Where a servo's flat lead leaves the housing, it needs a bush that stops it chafing and being pulled out. The lead has three cores side by side, 3.9 × 1.3 mm in all. The wall is 1.2 mm thick, with a notch open at its lower rim: 3 mm high, 6.0 mm wide at the top and 6.3 mm at the rim, closed by a flat lid that is screwed on last. Inside, the lid has a pocket 7.4 mm wide and 0.9 mm deep below the rim; outside, stay within 4 mm above the rim and 3.5 mm out from the wall so that the servo still tilts into its frame. Grease and fuel may reach it. Yearly need is 30,000.

Nitrile rubber withstands grease and fuel and is soft enough to seal by squeeze.

The neck is 6.0 mm wide and 3.4 mm high for a 3 mm notch, so the lid presses it by 0.4 mm as it closes. That fixes the bush and tightens it on the lead. A flange of 7 × 4 mm and 0.9 mm thickness on each side keeps it from sliding through the wall; the groove between them is 1.25 mm for the 1.2 mm wall.

The slot is 3.7 × 1.1 mm, 0.2 mm under the lead each way. The bush is stretched over the lead and bonded to it, so a pull on the lead ends at the inner flange.

Outside, a tapered nose 2 mm long spreads the lead's bend where it would otherwise break. The whole bush stands 2.9 mm out from the wall. It is pressed in a shut mould, with one slide forming the slot.

The model, in FreeCAD:

```python
"""Grommet. Strain relief, stretched over the flat lead and bonded to it; drawn unsqueezed; y = 0 is the inner flange's face toward the wall, with +y outward; z = 0 is mid-height of the notch, 1.5 mm above the rim."""

import FreeCAD as App
import Part
from FreeCAD import Vector
import math

PLAY = 0.05
MIDDLE_WALL = 1.2
CORE_D = 1.3
NOTCH_W, NOTCH_H = 6.0, 3.0  # low enough for the servo to tilt into a frame's opening of 41
GROMMET_RIM, GROMMET_FLANGE_T, GROMMET_NOSE, GROMMET_TAPER = 0.5, 0.9, 2.0, 6
GROMMET_GRIP, GROMMET_SQUEEZE = 0.2, 0.4  # the slot is so much under the lead's size, and the cover presses the neck so much lower


def slot_wire(width, height, y):
    r = height / 2
    x = width / 2 - r
    return Part.Wire([
        Part.LineSegment(Vector(-x, y, -r), Vector(x, y, -r)).toShape(),
        Part.Arc(Vector(x, y, -r), Vector(x + r, y, 0), Vector(x, y, r)).toShape(),
        Part.LineSegment(Vector(x, y, r), Vector(-x, y, r)).toShape(),
        Part.Arc(Vector(-x, y, r), Vector(-x - r, y, 0), Vector(-x, y, -r)).toShape(),
    ])


def lead_slot_outline():
    return Part.Face(slot_wire(3 * CORE_D - GROMMET_GRIP, CORE_D - GROMMET_GRIP, 0))


def make_flange(y):
    width, height = flange
    box = Part.makeBox(width, GROMMET_FLANGE_T, height, Vector(-width / 2, y, -height / 2))
    corners = [e for e in box.Edges if e.BoundBox.YLength > GROMMET_FLANGE_T / 2]
    return box.makeFillet(GROMMET_RIM, corners)


groove = MIDDLE_WALL + PLAY
flange = (NOTCH_W + 2 * GROMMET_RIM, NOTCH_H + 2 * GROMMET_RIM)

neck_h = NOTCH_H + GROMMET_SQUEEZE
neck = Part.makeBox(NOTCH_W, groove, neck_h, Vector(-NOTCH_W / 2, 0, -neck_h / 2))

nose_y = groove + GROMMET_FLANGE_T
nose_w, nose_h = NOTCH_W + GROMMET_RIM, NOTCH_H + GROMMET_RIM
inset = 2 * GROMMET_NOSE * math.tan(math.radians(GROMMET_TAPER))
nose = Part.makeLoft([
    slot_wire(nose_w, nose_h, nose_y),
    slot_wire(nose_w - inset, nose_h - inset, nose_y + GROMMET_NOSE),
], True, True)

grommet = make_flange(-GROMMET_FLANGE_T).multiFuse([neck, make_flange(groove), nose]).removeSplitter()

lead_slot = lead_slot_outline().translated(Vector(0, -NOTCH_W, 0)).extrude(Vector(0, 2 * NOTCH_W, 0))
grommet = grommet.cut(lead_slot)

result = grommet
Part.show(result)
```
